Two of these beams span the welded aluminium frame of a small indoor rover and carry the base plate of its arm; four are needed a year. Each fits between two side rails of 25.4 mm square tube whose inner faces are 389.2 mm apart, with its top and underside level with theirs, because the deck lies on top and the base plate below. Measured from the beam's middle, M4 screws come up from below at ±42 mm for the base plate and, on one of the two beams, at ±100 mm for an electronics tray; nobody can reach inside or above the beam to hold a nut, and the arm loads the two inner screws with up to 45 N downwards in all.

The height is given and the ends must be welded to aluminium, so I take 25.4 mm square 6063-T6 tube with a 1.5 mm wall, sawn square to 389.2 mm. With 22.5 N at each inner screw, 152.6 mm from the end, the moment is 3.4 N m. On a section modulus of about 910 mm³ at the hole that is 4 MPa, so strength doesn't set the wall; welding and the threads do.

A 1.5 mm wall is too thin to tap for M4. I drill four 6 mm holes through the lower wall only and countersink them to 7 mm. Blind rivet nuts then sit flush, and the plate and tray lie flat against the tube. Both beams get all four holes, so there is one part to make and no wrong place to weld it. The beam is powder-coated with the finished frame.

The part in FreeCAD (millimetres):

```python
"""Cross member."""

import FreeCAD as App
import Part
from FreeCAD import Vector

RIVET_NUT_HOLE, RIVET_NUT_HEAD = 6, 7  # M4 blind rivet nut, countersunk flush
DECK_W = 440
TUBE, TUBE_WALL, TUBE_CORNER = 25.4, 1.5, 0.4
CROSS_L = DECK_W - 2 * TUBE
BASE_BOLT_X = 42
TRAY_BOLT_X = 100


def square_bar(size):
    return Part.makeBox(CROSS_L, size, size, Vector(-CROSS_L / 2, -size / 2, -size / 2))


outer = square_bar(TUBE)
long_edges = [e for e in outer.Edges if abs(e.Length - CROSS_L) < 1e-6]
part = outer.makeFillet(TUBE_CORNER, long_edges)
part = part.cut(square_bar(TUBE - 2 * TUBE_WALL))

for s in (-1, 1):
    for x in (BASE_BOLT_X, TRAY_BOLT_X):
        base = Vector(s * x, 0, -TUBE / 2)
        sink_depth = (RIVET_NUT_HEAD - RIVET_NUT_HOLE) / 2  # 90 degree countersink
        part = part.cut(Part.makeCylinder(RIVET_NUT_HOLE / 2, 2 * TUBE_WALL, base))
        part = part.cut(Part.makeCone(RIVET_NUT_HEAD / 2, RIVET_NUT_HOLE / 2, sink_depth, base))

result = part
Part.show(result)
```
